A horizontal arm sticks out 160 mm from a vertical back plate and carries one side of a pod stage. It needs a stiffener underneath.

Datum: the inner corner where the arm's underside meets the back plate's front face, in the stiffener's middle plane, which is 5 mm in from the arm's outer edge. One M5 screw comes through the back plate 29 mm below the datum and reaches 11 mm out of it. Two M4 screws come down through the arm, 45 and 75 mm out, and reach 7 mm below it.

The worst load is 60 N down on the arm, 89 mm out. The back plate ends 59 mm below the datum. Leads pass near the arm's front end and need somewhere to be tied.

It works in clean room air. Build rate is 300 a year.

The load makes 60 × 0.089 = 5.3 N m at the root. With 38 mm of height there, the foot of the gusset presses on the back plate with about 5,300 / 38 = 140 N. So it works mainly in compression, and one root screw is enough to keep it in place.

The plate is 10 mm thick, which leaves room for an M5 thread in its edge, and flush with the arm's outer side. It runs 135 mm out, past the load, and tapers from 38 mm at the root to 22 mm at the tip, as the bending does.

Two 4 mm holes near the tip take cable ties. A slot of 15 × 18 mm goes through near the root.

It is milled from 6061-T6. Both bearing edges are cut in one set-up, because their right angle sets the arm's angle. The edge threads are drilled in a jig.

The model, in FreeCAD:

```python
"""Short gusset. The brief's datum is at (185, -15, -37) here; the arm runs out along -Y, and Z is up."""

import math
import FreeCAD as App
import Part
from FreeCAD import Vector

FRONT = Vector(0, -1, 0)
DOWN = Vector(0, 0, -1)
SIDES = (-1, 1)
GUIDE_12 = dict(top=13)
DOCK_T = 12
SUPPORT_TOP = -DOCK_T - GUIDE_12["top"]
SUPPORT_T = 12
SUPPORT_OUTER = 190
GUSSET_END = {-1: -250, 1: -150}
GUSSET_TIP = {-1: 8, 1: 22}
GUSSET_T = 10
GUSSET_ROOT = -75
TIE_HOLE, GUSSET_HOLES = 4, {s: [Vector(s * SUPPORT_OUTER, GUSSET_END[s] + y, SUPPORT_TOP - SUPPORT_T - 4) for y in (7, 19)] for s in SIDES}
STAGE_T = 15
GUSSET_EYE = (15, 18)
GUSSET_EYE_AT = (-32, -50)
THREAD_PITCH = {4: 0.7, 5: 0.8}


class Screws:
    """A pattern of like screws: where their heads bear, the way they point, and the length that they pass freely."""

    def __init__(self, d, length, seats, way, grip):
        self.d = d
        self.length = length
        self.seats = seats
        self.way = way
        self.grip = grip

    def mouths(self):
        return [seat + self.way * self.grip for seat in self.seats]


GUSSET_ROOT_SCREW = {s: Screws(5, 20, [Vector(s * (SUPPORT_OUTER - GUSSET_T / 2), -6, -66)], FRONT, STAGE_T - 6) for s in SIDES}
GUSSET_SCREWS = {s: Screws(4, 12, [Vector(s * (SUPPORT_OUTER - GUSSET_T / 2), y, SUPPORT_TOP - 7) for y in (-60, GUSSET_END[s] + 60)], DOWN, 5) for s in SIDES}


def drill(shape, d, depth, points, way):
    for p in points:
        shape = shape.cut(Part.makeCylinder(d / 2, depth, p, way))
    return shape


def slot(w, h, x, y, z):
    """An upright slot in (y, z), w wide and h high overall."""
    r, half = w / 2, (h - w) / 2
    a, b = Vector(x, y - r, z + half), Vector(x, y + r, z + half)
    c, d = Vector(x, y + r, z - half), Vector(x, y - r, z - half)
    return Part.Face(Part.Wire([
        Part.Arc(a, Vector(x, y, z + h / 2), b).toShape(),
        Part.LineSegment(b, c).toShape(),
        Part.Arc(c, Vector(x, y, z - h / 2), d).toShape(),
        Part.LineSegment(d, a).toShape(),
    ]))


def thread_depth(screws):
    return math.ceil(2 * (screws.length - screws.grip + 1.5 * THREAD_PITCH[screws.d])) / 2


def tap(shape, screws):
    """Blind tapped holes, with the drill's run-out below the thread."""
    pitch = THREAD_PITCH[screws.d]
    shape = drill(shape, screws.d, thread_depth(screws), screws.mouths(), screws.way)
    return drill(shape, screws.d - pitch, thread_depth(screws) + 1.5 * pitch, screws.mouths(), screws.way)


s = 1

top, end = SUPPORT_TOP - SUPPORT_T, GUSSET_END[s]
x0 = min(s * SUPPORT_OUTER, s * (SUPPORT_OUTER - GUSSET_T))
thickness = Vector(GUSSET_T, 0, 0)

corners = [(-STAGE_T, top), (end, top), (end, top - GUSSET_TIP[s]), (-STAGE_T, GUSSET_ROOT)]
profile = Part.makePolygon([Vector(x0, y, z) for y, z in corners + corners[:1]])
part = Part.Face(profile).extrude(thickness)

tip = Vector(x0 + GUSSET_T / 2, end, top - GUSSET_TIP[s])
part = part.makeFillet(2, [e for e in part.Edges if (e.CenterOfMass - tip).Length < 0.01])

part = part.cut(slot(*GUSSET_EYE, x0, *GUSSET_EYE_AT).extrude(thickness))
part = drill(part, TIE_HOLE, GUSSET_T, GUSSET_HOLES[s], Vector(-s, 0, 0))  # for cable ties
part = tap(part, GUSSET_ROOT_SCREW[s])
part = tap(part, GUSSET_SCREWS[s])

result = part.removeSplitter()
Part.show(result)
```
